The front wheels of a 210 kg hand-pushed machine sit on a cross beam that rocks ±1.5° about a fixed shaft, so that all four wheels touch an uneven floor. Design the housing that joins the beam to the shaft's bushes.

Datum: the point where the shaft's axis crosses the beam's centre line, at right angles.
- Beam: steel tube 40 x 40 x 3 mm, so 34 mm between its inner walls. Its holes are cut to suit you.
- Bushes: two, in bronze, one pressed in from each end. Bore 20 mm, body 26 mm diameter and 20 mm long, flange 30 mm diameter and 2 mm thick.
- Shaft: 48.4 mm between its shoulder and the end washer, for your part, both flanges and the end play.

The wheels push up with at most about 1,000 N in all. They are on swivel castors and touch the floor up to 67 mm in front of the datum, measured along the shaft. Wet floors and grit. 200 a year.

The housing has to hold two bushes in line across a thin-walled tube. A plain ring does that, turned from S235 bar because it is welded into the beam.

It is 44 mm long. With two 2 mm flanges that leaves 0.4 mm of end play in the 48.4 mm, and 2 mm stands out of each tube wall for the weld. The bushes fill 40 mm of the bore.

The outside is 31.9 mm. It passes between the tube's inner walls with about 1 mm to spare on each side, and its end faces still support the flanges out to their 30 mm edge. The wall is then 2.95 mm. The wheels push up to 67 mm in front of the datum, and the bushes' middles lie 12 mm to each side of it. The front bush therefore takes the most: 1,000 N x (67 + 12) / 24 = 3,290 N. Its pressure is 3,290 N / (20 x 20 mm) = 8.2 MPa, still low for bronze that only rocks slowly.

Welding heat would pull a finished bore out of round. The bore is therefore turned with stock and brought to 26 mm once the ring sits in the beam. Chamfers of 0.5 mm lead the bushes in.

The part in CadQuery (millimetres):

```python
"""Beam boss. Z is the shaft's axis; z = 0 is the front end face, 22 mm from the datum."""

import cadquery as cq

LEAD_IN = 0.5
BOSS_D, BOSS_L = 32, 44
BUSH_D = 26

result = (
    cq.Workplane("XY")
    .circle((BOSS_D - 0.1) / 2)
    .circle(BUSH_D / 2)
    .extrude(BOSS_L)
    .faces("<Z or >Z")
    .edges()
    .chamfer(LEAD_IN)
)
```
